Inside a transformer tank, two of these hold a high-voltage fuse on an upright insulating board. The fuse is a tube 56 mm across and 250 mm long, lying level, and weighs 1.2 kg. Its axis must lie 38 mm in front of the board. The holders sit 60 mm either side of the fuse's middle, where the board has holes for M6 bolts 42 mm above and below the axis. The fuse's ends are at 7,200 V, and at least 50 mm of its length must stay bare at each end. The fuse has to be replaceable, and tubes vary slightly in diameter. Everything is under hot oil; 2,400 holders a year.

A metal clip would bridge part of the insulation along a 7,200 V fuse, so the holder is densified wood, which insulates and works well in oil. It is a block 108 x 76 mm, cut from board 20 mm thick, with a 56 mm bore in its middle. Half of 76 mm sets the fuse's axis 38 mm off the board.

A 7 mm slit runs from the bore out through the upper end. The upper bolt crosses it and draws the collar shut, so tubes of slightly different size are all gripped, and slackening the bolt frees the fuse. At least 10 mm of wood remains round the bore.

At 20 mm thick, its outer face lies 70 mm from the fuse's middle and leaves 55 mm of tube bare. A router cuts the outline, bore and slit; the two 6.6 mm bolt holes are drilled across.

The model, in OpenSCAD:

```openscad
// Fuse saddle. A slit collar round the backup fuse, which lies along x; its upper bolt draws it shut.
// The origin is on the fuse's axis; up is +y, and the board's face is at z = -38.

$fn = 96;

M6_CLEAR = 6.6;
BACKUP_D = 56;
SADDLE_BOLT_Z = 42;
SADDLE_H = 38;
SADDLE_GAP = 7;
SADDLE_T = 20;
SADDLE_W = 2 * SADDLE_BOLT_Z + 24;

eps = 0.01;

module rounded_rectangle(w, h, r) {
    offset(r) square([w - 2 * r, h - 2 * r], center = true);
}

module saddle() {
    difference() {
        rotate([90, 0, 90])
            linear_extrude(SADDLE_T, center = true)
                difference() {
                    rounded_rectangle(SADDLE_W, 2 * SADDLE_H, 4);
                    circle(d = BACKUP_D);
                    translate([0, -SADDLE_GAP / 2]) square([SADDLE_W, SADDLE_GAP]);
                }
        for (y = [-SADDLE_BOLT_Z, SADDLE_BOLT_Z])
            translate([0, y, 0])
                cylinder(d = M6_CLEAR, h = 2 * SADDLE_H + 2 * eps, center = true);
    }
}

saddle();
```
